The bed of a large printer is lifted by four ball screws, each turned by a toothed belt with its own idler under a fixed plate. The part wanted carries one idler and is shifted to tension the belt. Yearly need: 600.

- The plate is 6 mm thick. Its slot, 6.6 x 51.6 mm, runs in the direction of take-up, and the idler must move 20 mm.
- The idler hangs on a shoulder screw put in from below, with an M6 thread 11 mm long. The shoulder must seat 8 mm below the plate, or the belt runs out of line.
- One M6 screw, put in from above through the slot, clamps the part. Nobody can hold a nut underneath.
- The motor's 4.5 N m on a 19.1 mm pulley radius gives 236 N in the belt, before pretension. This pulls the idler with 166 N along the slot, away from the clamp screw, and 78 N across it, up to 29 mm below the plate.

With no room for a second hand below, the slide has to be its own nut and keep itself straight. It is a steel plate 45 x 20 x 8 mm, laser-cut, with two tapped M6 holes, then zinc plated. Steel gives strong threads in a thin piece.

The thickness follows from the belt's height: 8 mm puts the shoulder where it must seat. The idler's 11 mm thread then stands 3 mm into the slot. This tip and the clamp screw are two guides in one slot, so the slide can't turn while it is drawn along.

The two holes are 25 mm apart, because 51.6 - 6.6 - 20 = 25 mm is what the slot leaves for the full take-up.

The clamp screw needs 78 x 29 / 10 = 226 N against tipping over an edge 10 mm away, and 166 / 0.15 = 1100 N for friction to stop sliding. M6 gives both.

CAD program (FreeCAD, mm):

```python
"""Z idler slide. About the idler's axis; the tip of the idler's screw and the clamp screw guide it in the slot."""

import FreeCAD as App
import Part
from FreeCAD import Vector

Z_SLIDE, Z_SLIDE_SCREW = (45, 20, 8), 25


def drill(shape, d, depth, points):
    return shape.cut([Part.makeCylinder(d / 2, depth, Vector(*p)) for p in points])


length, width, height = Z_SLIDE
p = Part.makeBox(length, width, height, Vector(-(Z_SLIDE_SCREW + length) / 2, -width / 2, 0))
corners = [e for e in p.Edges if abs(e.CenterOfMass.z - height / 2) < 1e-6]
p = p.makeFillet(4, corners)
p = drill(p, 6, height, [(0, 0, 0), (-Z_SLIDE_SCREW, 0, 0)])

result = p
Part.show(result)
```
